Below the doors of a floor cabinet, a panel closes the gap under the cabinet's base and supports that base along its front.

Take heights from the foot of the cabinet's sides and depths from their front edge.
- The sides are 536 mm apart.
- The base's underside is at height 70; nothing may hang below height 0, which glides under the sides hold 3 mm above the floor, because the floor gets wet.
- Each side has two 6 mm holes, at heights 19 and 51 and depth 10. Dowels 30 mm long sit 8 mm deep in them. They are fitted dry, and the sides trap them.
- The panel must stay behind the front edge of the sides.
- Half of the loaded base rests on it, about 58 N.
- 30,000 are needed a year.

The panel fills the height from 0 to 70 mm, so the base rests on its upper edge, and it is cut 536 mm long to fit between the sides. On edge it is a very deep beam for 58 N, and each dowel carries only about 15 N, so strength doesn't set the thickness.

The dowels do. A 6 mm hole in the end of 12 mm board leaves 3 mm on each face, and I don't want less. With the holes centred at depth 10, the front face then stands 4 mm behind the edge of the sides.

Each dowel projects 22 mm from its side, so the end holes are 23 mm deep and the joint closes before the dowel bottoms. The material is melamine-faced MDF, sawn square and bored at both ends. There is no edge band: one long edge is under the base and the other faces the floor. Left bare, that lower edge would be raw MDF only 3 mm above a floor that gets wet, and it would swell where water reaches it. So it is sealed along its full 536 mm with two coats of polyurethane lacquer before the panel is packed: the first soaks into the MDF and the second closes it.

CAD program (OpenSCAD, mm):

```openscad
// Plinth, lying on its back: y is the height from the foot of the sides, and z = 0 is the front face, at depth 4.

$fn = 96;

BOARD = 12;
INNER_W = 536;
PLINTH_H = 70;
PEG_D = 6; // dowels and their holes
DOWEL_L = 30;
DOWEL_IN_SIDE = 8;
DOWEL_PITCH = 32;
DOWEL_HOLE_DEPTH = DOWEL_L - DOWEL_IN_SIDE + 1;
PLINTH_HOLES = [for (s = [-1, 1]) (PLINTH_H + s * DOWEL_PITCH) / 2];

// The holes in one end of a cross panel; half of each cutter lies outside the panel.
module end_holes(rows, x, depth) {
    for (y = rows)
        translate([x, y, -BOARD / 2])
            rotate([0, 90, 0])
                cylinder(d = PEG_D, h = 2 * depth, center = true);
}

// a board lies flat, its upper face at z = 0
// the long edge at y = 0 faces the floor and gets two coats of lacquer, too thin to draw
module plinth() {
    difference() {
        translate([0, 0, -BOARD])
            cube([INNER_W, PLINTH_H, BOARD]);
        end_holes(PLINTH_HOLES, 0, DOWEL_HOLE_DEPTH);
        end_holes(PLINTH_HOLES, INNER_W, DOWEL_HOLE_DEPTH);
    }
}

plinth();
```
